The tote on our trolley must not slide off when the robot brakes. Its underside has a recess, 408 x 144 mm at the mouth, 10 mm deep and 3 mm narrower per side at the top. We want something that engages the two short ends of that recess; 240 pieces a year.

It fits between two steel tubes, 16 mm in diameter, whose axes are 190 mm apart and run lengthwise. The tote's floor is 10 mm above those axes. Each piece stands across the tubes, 198 mm from the trolley's middle.

Loaded, the tote weighs 22.5 kg, and the robot brakes at 1.6 m/s², in any direction relative to the tote. People drop the tote in from above without looking, so it has to find its place by itself.

Braking pushes with only 22.5 x 1.6 = 36 N, so a thin upright plate is enough: 2.66 mm S355, laser-cut. It is welded between the tubes and powder-coated with them.

Its lower corners are cut to the tubes' 16 mm round, which sets it in place for welding. Between the tubes it stays level with their tops; only the middle rises, to 18 mm above the axes. That reaches 8 mm into the recess and leaves 2 mm above, so a tote in its place rests on its supports and not on the stop.

The raised part narrows from 138 to 118 mm with rounded corners, so its flanks slope at 45° and guide the tote in crosswise. At the recess's mouth there are 5 mm either side. The tote finds its place from 72 - 60 = 12 mm off crosswise, where its edge still meets the slope; with a top 130 mm wide, it would land on a plate's edge from about 9 mm. Braking's 36 N can't push it up the slope: at 45° it takes the whole weight, 22.5 x 9.81 = 221 N, to raise the tote level. To tip it up over its outer supports, 175 mm from the middle, with the load in the middle and the centre of mass 180 mm up, takes 221 x 175 / (175 + 67 + 180) = 92 N. With the load at one side it takes less, and the tote then relies on the friction of the rubber sleeves that it rests on. Lengthwise the plates' flat faces give no lead-in, so the room must come from their place. At 198 mm from the trolley's middle, a tote more than 204 - 199.3 = 4.7 mm off lands on a plate's edge and can slide off when the robot brakes. We therefore ask the trolley's designer to place the stops at 188 mm. The tote then finds its place from 204 - 189.3 = 14.7 mm off. Further off than this, either way, it still lands on a plate's edge and isn't held. Lengthwise it gets 12 mm of play at the tip, but the rubber sleeves that it rests on keep it from running into a stop: at 1.6 m/s² that takes a friction of only 1.6 / 9.81 = 0.16.

Pushed flat at its middle, 36 N over a 174 mm span gives about 75 MPa, so no rib is needed.

The model, in CadQuery:

```python
"""Tote stop. It sits between the two tubes, y up from their axes."""

import math
import cadquery as cq

THIN = 1.9
DOCK_T = 2.66
PLATE = 6.35
SIDES = (-1, 1)


def sin(angle):
    return math.sin(math.radians(angle))


PAN_Z = 326
CLOTH = 1
LINK_L = 250
LINK_ANGLE = 31
PIVOT_H = 22
BASE_Z = PAN_Z + THIN
BASE_TOP = BASE_Z + PLATE
LOW_Z = BASE_TOP + PIVOT_H
STAGE = LINK_L * sin(LINK_ANGLE)
HIGH_Z = LOW_Z + 2 * STAGE
HEAD_Z = HIGH_Z + PIVOT_H
HEAD_TOP = HEAD_Z + PLATE
PLATEN_Z = HEAD_TOP + CLOTH
PAD = (40, 40, 3)
BEARER_D = 16
RAIL_Z = PLATEN_Z + PLATE + PAD[2] + BEARER_D / 2
BEARER_Y = 95
SLEEVE_T = 2
TOTE_Z = RAIL_Z + BEARER_D / 2 + SLEEVE_T
TOTE_PANEL = (204, 72, 10)

top, half = TOTE_Z - RAIL_Z + TOTE_PANEL[2] - 2, TOTE_PANEL[1] - 6
side = [(BEARER_Y - 5, 0), (BEARER_Y - 5, BEARER_D / 2), (half + 3, BEARER_D / 2), (half - 7, top)]  # flanks at 45 degrees guide the tote in

stop = (
    cq.Workplane("XY")
    .polyline(side + [(-x, y) for x, y in side[::-1]])
    .close()
    .extrude(DOCK_T / 2, both=True)
)
stop = stop.edges("|Z").filter(lambda e: abs(abs(e.Center().x) - (half + 3)) < 0.1).fillet(2)
stop = stop.edges("|Z and >Y").fillet(3)

holes = (
    cq.Workplane("XY")
    .pushPoints([(k * BEARER_Y, 0) for k in SIDES])
    .circle(BEARER_D / 2)
    .extrude(DOCK_T, both=True)
)

result = stop.cut(holes)
```
